The aileron servo of a drone's starboard wing hangs on a removable cover under the wing. Please design what holds that cover in the skin.

Datum: the middle of the servo's arm, on the skin's outer plane; x aft, y outboard, z into the wing. The skin is 0.9 mm polycarbonate, slightly dished inside. Its window runs from x -20.1 to 32.1 and y -43.1 to 16.1, with 5.1 corners. The cover is 1.2 thick, spans x -18.7 to 30.7 and y -41.7 to 14.7, and must lie flush. It has four holes, at x -14.5 and 26.5, y -37.5 and 10.5, for 2.2 x 6.5 tapping screws.

Servo and posts go in through the middle: x -11.8 to 22.4, y -30.2 to 3. At its peak the servo's pushrod pulls 82 N along x, 3.6 mm outside the skin. 150 a year.

A 0.9 mm skin can hold neither a screw nor 82 N at a window's edge, so the window gets a bonded frame that spreads the pull round its whole rim.

The frame is sintered PA12, since its underside has to follow the dished skin. It is 58 x 65 mm, stands 4.1 above the skin's outer plane, and laps about 3 mm of skin all round. A 1 mm lip drops into the window and locates it, with a glue line of 0.1.

Inside the lip a recess 1.2 deep takes the cover flush, with a 0.3 gap round it. The ledge behind is 2.9 thick. At the four screws it rises to bosses of 6 mm with 1.7 pilot holes, which give 6.3 of depth for the 5.3 of thread below the cover. The opening, 41 x 38, passes the servo with its posts already on the cover.

The part in build123d (millimetres):

```python
"""Starboard servo frame."""

import functools
import math
from build123d import *

SKIN = 0.9
EDGE = 0.6  # half the thickness of a trailing edge
BOND = 0.1  # glue line round a tube or a frame
SKIN_GAP = 0.18  # glue line between a skin and what is bonded to it
SLACK = 0.2  # more glue under wide faces, where a drawn sheet's free side waves
LIP = 1  # a frame's lip locates it in the skin's window
RUN_OUT = 40
PLY = 3
FIT = 0.15  # play a side in a sintered or laser-cut socket
ROUTED_R = 1.8  # inside corners of a routed opening
REAMED = 0.03  # play of a pin in its reamed hole
CHORD, WING_THICK = 325, 39
CAMBER = 0.25  # as a share of the thickness: NACA 3412
ROOT_ROW = (0, 0, CHORD, WING_THICK)  # station, leading edge, trailing edge, thickness
PANEL_ROWS = ((-RUN_OUT, -7, 324.5, 39.8), ROOT_ROW, (280, 49, 329, 33.5), (560, 98, 333, 28), (640, 115, 334, 26),
              (690, 134, 335, 23), (727, 160, 335, 19), (754, 193, 336, 14), (773, 238, 336, 8), (782.5, 295, 336, 2.5))
PANEL_RIBS = (50, 200, 365, 520, 683)  # the second and the last close the aileron's bay
AILERON_AT, AILERON_R, AILERON_TABS, AILERON_HORN = (261, 5.2), 9, (225, 470, 660), 433
HORN_T = 1.5
TAPPING_PILOT = 1.7
HORN_R = 18
LINK = 75
CLEVIS_PIN = 2
SERVO_L = 22.8
SERVO_DOWN = 15.9
SERVO_AXIS = 6.1
SERVO_ARM_Z = 14.25
BAY_X, BAY_Y, BAY_R, COVER_T = (-19, 31), (-42, 15), 4, 1.2  # the frame's recess for the cover, from the servo's arm; the skin's window is LIP + BOND larger all round
BAY_SCREWS = [(x, y) for x in (-14.5, 26.5) for y in (-37.5, 10.5)]
POST_W = 5.5
FRAME_TOP = 4.1


def along(rows, at):
    """The row at a station, on curves that pass through the rows and never overshoot them."""
    rates = [[(v - u) / (b[0] - a[0]) for u, v in zip(a, b)] for a, b in zip(rows, rows[1:])]
    slopes = [rates[0], *([2 * p * q / (p + q) if p * q > 0 else 0 for p, q in zip(a, b)] for a, b in zip(rates, rates[1:])), rates[-1]]
    k = min(max(sum(r[0] <= at for r in rows) - 1, 0), len(rows) - 2)
    h = rows[k + 1][0] - rows[k][0]
    t = (at - rows[k][0]) / h
    return [(1 + 2 * t) * (1 - t) ** 2 * a + t * (1 - t) ** 2 * h * p + t * t * (3 - 2 * t) * b + t * t * (t - 1) * h * q
            for a, b, p, q in zip(rows[k], rows[k + 1], slopes[k], slopes[k + 1])]


def foil(s, thick, camber):
    """Height of a NACA four-digit surface over its chord at the share s; the lower surface has the camber turned round."""
    half = 5 * (0.2969 * math.sqrt(s) - 0.126 * s - 0.3516 * s ** 2 + 0.2843 * s ** 3 - 0.1036 * s ** 4)
    mean = s * (0.8 - s) / 0.16 if s < 0.4 else (1 - s) * (s + 0.2) / 0.36
    return thick * (half + camber * mean) + EDGE * s


def surface(row, x, camber, side):
    """z of the upper (side 1) or lower surface of a row at x."""
    return side * foil((x - row[1]) / (row[2] - row[1]), row[3], side * camber)


def spot(frame, x=0, y=0, z=0):
    return (frame * Pos(x, y, z)).position


def rod(start, end, d):
    start, end = Vector(start), Vector(end)
    return Solid.make_cylinder(d / 2, (end - start).length, Plane(start, z_dir=end - start))


def panel_of(x, y, r=0.0):
    """A rectangle between these limits, with corners of radius r."""
    x, y = sorted(x), sorted(y)
    with BuildSketch() as sketch:
        with Locations((sum(x) / 2, sum(y) / 2)):
            RectangleRounded(x[1] - x[0], y[1] - y[0], r) if r else Rectangle(x[1] - x[0], y[1] - y[0])
    return sketch.sketch


def plate(sketch, thickness):
    with BuildPart() as part:
        extrude(sketch, amount=thickness, dir=(0, 0, 1))
    return part.part


def skin_plane(rows, camber, x, y, span):
    """The lower skin's plane between x + span[0] and x + span[1], with its origin at x and its z inward."""
    z0, z1 = (surface(along(rows, y), x + d, camber, -1) for d in span)
    slope = (z1 - z0) / (span[1] - span[0])
    return Location((x, y, z0 - slope * span[0]), (0, -math.degrees(math.atan(slope)), 0))


def liner(rows, camber, plane, x, y, top):
    """A block in that plane whose underside follows the inside of the lower skin."""
    wires = []
    for v in y:
        row = along(rows, plane.position.Y + v)
        under = [spot(plane.inverse(), u, row[0], surface(row, u, camber, -1) + SKIN + SKIN_GAP + SLACK)
                 for u in (plane.position.X + d for d in (x[0], sum(x) / 2, x[1]))]
        corners = [under[2], (under[2].X, v, top), (under[0].X, v, top), under[0]]
        wires.append(Wire([Edge.make_three_point_arc(*under), *Wire.make_polygon(corners, close=False).edges()]))
    return Solid.make_loft(wires, ruled=True)


def bay_outline(grow=0.0):
    return panel_of((BAY_X[0] - grow, BAY_X[1] + grow), (BAY_Y[0] - grow, BAY_Y[1] + grow), BAY_R + grow)


class Flap:
    """An aileron or the rudder, with the bay of its servo in the lower or starboard skin."""

    def __init__(self, rows, camber, at, r, ribs, tabs, horn):
        self.rows, self.camber, self.at, self.r, self.tabs, self.horn = rows, camber, at, r, tabs, horn
        self.span = (ribs[0] + PLY, ribs[1])
        self.edge = at[0] - r / 2 - 1  # where the skins end
        self.web = at[0] - r - 1.5  # the web's rear face
        self.hinge = Pos(at[0], 0, at[1])
        self.bay = skin_plane(rows, camber, at[0] - LINK, horn, BAY_X)

    def cut(self):
        return panel_of((self.edge, self.at[0] + 100), self.span, ROUTED_R)

    def window(self):
        return Pos(self.bay.position.X, self.horn) * bay_outline(LIP + BOND)


AILERON = Flap(PANEL_ROWS, CAMBER, AILERON_AT, AILERON_R, PANEL_RIBS[1::3], AILERON_TABS, AILERON_HORN)
HORN_FOOT = (6, 22)


def make_horn():
    """Drawn in x and z about the hinge line."""
    with BuildPart() as horn:
        with BuildSketch():
            Polygon((HORN_FOOT[0], 0), (HORN_FOOT[0], -10), (-1.8, 2.4 - HORN_R), (1.3, -2.7 - HORN_R), (HORN_FOOT[1], -10.5), (HORN_FOOT[1], 0), align=None)
            with Locations((0, -HORN_R)):
                Circle(3)
                Circle((CLEVIS_PIN + REAMED) / 2, mode=Mode.SUBTRACT)
        extrude(amount=HORN_T)
    return horn.part


SERVO_POSTS = ((-SERVO_AXIS - FIT - POST_W, -SERVO_AXIS - FIT), (SERVO_L - SERVO_AXIS + FIT, SERVO_L - SERVO_AXIS + FIT + POST_W))


def servo_frame(flap):
    """Bonded inside the skin; the cover, which carries the servo, is screwed to it."""
    opening = panel_of((SERVO_POSTS[0][0] - 1.5, BAY_X[1] - 3), (-SERVO_ARM_Z - SERVO_DOWN - 2, 6), 1)
    with BuildPart() as frame:
        add(liner(flap.rows, flap.camber, flap.bay, (BAY_X[0] - 4, BAY_X[1] + 4), (BAY_Y[0] - 4, BAY_Y[1] + 4), FRAME_TOP))
        extrude(bay_outline(LIP), amount=2)
        add([rod((x, y, 2), (x, y, 7.5), 6) for x, y in BAY_SCREWS])
        add([Pos(0, 0, -3) * plate(bay_outline(), COVER_T + 3), plate(opening, 9), *[rod((x, y, 0), (x, y, 9), TAPPING_PILOT) for x, y in BAY_SCREWS]], mode=Mode.SUBTRACT)
    return frame.part


@functools.cache
def make_starboard_servo_frame():
    return servo_frame(AILERON)


horn = make_horn()

result = make_starboard_servo_frame()
```
